- Eight a year, one for each titanium fuel tank of a space probe.
- The boss closes the hole in the tank's dome, lets pressurising gas in and takes the tank's upper support.
- Datum: the outer face of the dome's flat crown, on the tank's axis. The flat is 80.5 mm across, and the dome round it has an outside radius of 156 mm. The hole is 72 mm across and the shell 2 mm thick, grade 2.
- Support: a strap 5 mm thick with a 9 mm hole lies square across the axis, 38 mm out. An M8 x 16 screw comes through it.
- Gas line: titanium, 3.2 mm outside, leaves sideways 13 mm out.
- Pressure 21 bar. The full tank weighs about 15 kg and sees 12 g at launch.
- No seals: the joint must stay tight for years in vacuum.

A joint that stays tight without seals means welding, so the boss is grade 2 titanium like its shell, turned from bar. A 71.7 mm step fills the hole to the shell's thickness, and a flange of 84 mm lies on the outside. That gives a weld inside and another outside. The flange reaches 1.7 mm past the flat, where the dome has fallen away by 0.5 mm; the outer weld needs filler to close that gap.

Pressure pushes on the hole's area with 8.6 kN. The disc is 6.2 mm thick at the hole's edge and thickens to 11 mm at the neck. As a clamped plate it sees about 53 MPa at the edge.

The neck is 24 mm across and ends at the strap. Its M8 thread is blind. The screw uses 11 of 14 mm, enough for the 1.8 kN that a 15 kg tank makes at 12 g. The gas comes in by a 3.3 mm cross hole and turns into a 4 mm bore toward the tank. About 5 mm of solid metal separates that bore from the thread's drilling, so the screw can't open a leak.

A cross hole of 3.2 mm would be exactly as wide as the gas line, which would have no play to slide in and no metal to butt on. At 3.3 mm the line has 0.1 mm of play; it goes in 5 mm and is welded all round at the neck.

The part in FreeCAD (millimetres):

```python
"""Tank boss. The origin is the datum on the crown; z points into the tank, so all that lies outside has a negative z."""

import FreeCAD as App
import Part
from FreeCAD import Vector

PITCH = {2.5: 0.45, 3: 0.5, 4: 0.7, 5: 0.8, 6: 1, 6.35: 0.706, 8: 1.25, 10: 1, 12: 1.75, 16: 1}  # M10 and M16 are fine; 6.35 is an SMA jack's 1/4-36 UNS
TANK_T = 2
BOSS_L = 38
BOSS_R = 12
GAS_PORT_Z = -13
TANK_BOSS = [(0, -BOSS_L), (BOSS_R, -BOSS_L, 0.5), (BOSS_R, -9), (42, -3), (42, 0), (35.85, 0), (35.85, TANK_T, 0.5), (2, TANK_T), (2, -15), (0, -15)]
BRANCH_LINE = 3.2


def section(outline):
    """Half the section of a turned piece, with its chamfers."""
    corners = [Vector(point[0], 0, point[1]) for point in outline]
    points = []
    for i, point in enumerate(outline):
        corner = corners[i]
        if len(point) == 3:
            for neighbour in (corners[i - 1], corners[(i + 1) % len(corners)]):
                along = (neighbour - corner).normalize()
                points.append(corner + along * point[2])
        else:
            points.append(corner)
    return Part.Face(Part.makePolygon(points + points[:1]))


def from_below(z, points):
    return [(Vector(x, y, z), Vector(0, 0, -1)) for x, y in points]


def drill(body, places, d, depth):
    """Holes that go in against the normal of each place."""
    for origin, normal in places:
        body = body.cut(Part.makeCylinder(d / 2, depth, origin, normal * -1))
    return body


def tap(body, places, d, depth):
    """Blind threads, drilled three pitches deeper."""
    body = drill(body, places, d, depth)
    return drill(body, places, round(d - PITCH[d], 2), depth + 3 * PITCH[d])


boss = section(TANK_BOSS).revolve(Vector(0, 0, 0), Vector(0, 0, 1), 360)
boss = tap(boss, from_below(-BOSS_L, [(0, 0)]), 8, 14)
boss = drill(boss, [(Vector(BOSS_R, 0, GAS_PORT_Z), Vector(1, 0, 0))], BRANCH_LINE + 0.1, BOSS_R)  # play for the gas line, which goes in 5 and is welded at the neck

result = boss
Part.show(result)
```
